The motor transistors in a robot joint sit on a round circuit board, and their heat has to get down to the aluminium plate below. We want a piece that bridges the two with no more than 2 K per watt.

Measure from the plate's top and the motor's axis. The board's underside is at 20 mm. The transistors cover 16 × 26 mm, the short side radial, centred 40 mm from the axis in one joint size and 38 mm in the other; one piece should serve both. Between them turns a brake star: its arms reach 38.8 mm from the axis in the first size and 31.3 mm in the second, and sweep from 3.2 to 4.7 mm high.

A soft thermal pad, 1.5 mm thick and 3 W/mK, goes against the board and wants a fifth of squeeze. The plate is 4.5 to 6 mm thick and may be tapped, but screws mustn't come out below it. Quantity: 15,000 a year.

Heat wants a wide top, while the brake star leaves room only for a narrow foot. The block therefore has a stepped section: 18 mm wide above, 9 mm at the foot, with the overhang starting at 5.2 mm, 0.5 mm over the arms. In the tighter joint the foot begins 40 mm from the axis, 1.2 mm outside their tips.

That section is constant, so 6061-T6 is extruded, sawn to 30 mm and drilled. The top covers the whole transistor patch.

A height of 18.8 mm leaves 1.2 mm for the 1.5 mm pad, the squeeze asked for. Two M3 screws go through the foot. Their counterbores are 6.7 mm deep, so the heads stay well below the pad.

Over the patch less the counterbores, the pad costs 0.0012/(3 × 0.00036) = 1.1 K/W. The aluminium adds about 0.3. The dry joint at the plate has 0.6 K/W left, which is to be tested.

CAD program (build123d, mm):

```python
"""Heat block. z = 0 is the plate's top; x = 0 is the middle of the transistors, 40 or 38 mm from the motor's axis, and +x points to that axis."""

import math
from dataclasses import dataclass
from build123d import *

PITCH = {3: 0.5, 4: 0.7, 5: 0.8, 6: 1, 8: 1.25}
CLEAR = {3: 3.4, 4: 4.5, 5: 5.5, 8: 8.5}
HEAD = {3: 5.5, 4: 7, 5: 8.5, 8: 13}
STAR_UP = 3.2
PIN_IDLE = 0.4
PIN_STROKE = 2.4
BLOCK_GRIP = 12.1
BLOCK = (18, 30, 18.8)
BLOCK_BOLT = (-4.5, 5)


def tan(degrees):
    return math.tan(math.radians(degrees))


DOWN = (0, 0, -1)


@dataclass
class Bore:
    """A drilled hole. With thread it is tapped so deep, d being the thread's size; sink is a counterbore's diameter and depth, cone a countersink's diameter."""

    at: tuple
    along: tuple
    d: float
    depth: float
    thread: float = 0
    fine: float = 0
    sink: tuple = None
    cone: float = 0
    reamed: bool = False

    @property
    def pitch(self):
        return self.fine or PITCH[self.d]

    @property
    def core(self):
        return round(self.d - self.pitch, 1) if self.thread else self.d


def drill(bores):
    tools = []
    for b in bores:
        mouth, before = Plane(b.at, z_dir=b.along), Plane(b.at, z_dir=b.along).offset(-0.6 if b.sink else 0)
        tools.append(Solid.make_cylinder(b.core / 2, b.depth, mouth))
        if b.thread:
            tools.append(Solid.make_cylinder(b.d / 2, b.thread, mouth))
        if b.sink:
            tools.append(Solid.make_cylinder(b.sink[0] / 2, b.sink[1] + 0.6, before))
        if b.cone:
            tools.append(Solid.make_cone(b.cone / 2 + 1, 1, b.cone / 2, mouth.offset(-1)))
    add(tools, mode=Mode.SUBTRACT)


class Round(float):
    """The radius of a profile's corner."""


def corner_points(profile):
    """The points of each corner of a closed profile, in which (r, z, c) has a chamfer c, and (r, z, Round(c)) a radius."""
    for before, here, after in zip(profile[-1:] + profile, profile, profile[1:] + profile):
        at = Vector(here[:2])
        a, b = ((Vector(other[:2]) - at).normalized() for other in (before, after))
        if len(here) == 2:
            points = [at]
        elif isinstance(here[2], Round):
            half = a.get_angle(b) / 2
            centre = at + (a + b).normalized() * (here[2] / math.sin(math.radians(half)))
            spoke = at + a * (here[2] / tan(half)) - centre
            points = [centre + spoke.rotate(Axis.Z, math.copysign(180 - 2 * half, b.cross(a).Z) * k / 6) for k in range(7)]
        else:
            points = [at + a * here[2], at + b * here[2]]
        yield [(p.X, p.Y) for p in points]


def outline(profile, plane=Plane.XZ):
    points = list(corner_points(profile))
    with BuildSketch(plane) as sketch:
        with BuildLine():
            for here, after in zip(points, points[1:] + points):
                if len(here) == 2:
                    Line(here)
                elif len(here) > 2:
                    ThreePointArc(here[::3])
                Line(here[-1], after[0])
        make_face()
    return sketch.sketch


BRACKET_ROOF = STAR_UP - PIN_IDLE + PIN_STROKE


def heat_block_section():
    """The brake star's arms pass under the step."""
    half, high = BLOCK[0] / 2, BLOCK[2]
    return [(-half, 0), (0, 0), (0, BRACKET_ROOF), (half, BRACKET_ROOF), (half, high), (-half, high)]


def heat_block_bores():
    return [Bore((BLOCK_BOLT[0], side * BLOCK_BOLT[1], BLOCK[2]), DOWN, CLEAR[3], BLOCK[2], sink=(HEAD[3] + 0.5, BLOCK[2] - BLOCK_GRIP)) for side in (1, -1)]


with BuildPart() as block:
    extrude(outline(heat_block_section()), BLOCK[1] / 2, both=True)
    drill(heat_block_bores())

result = block.part
```
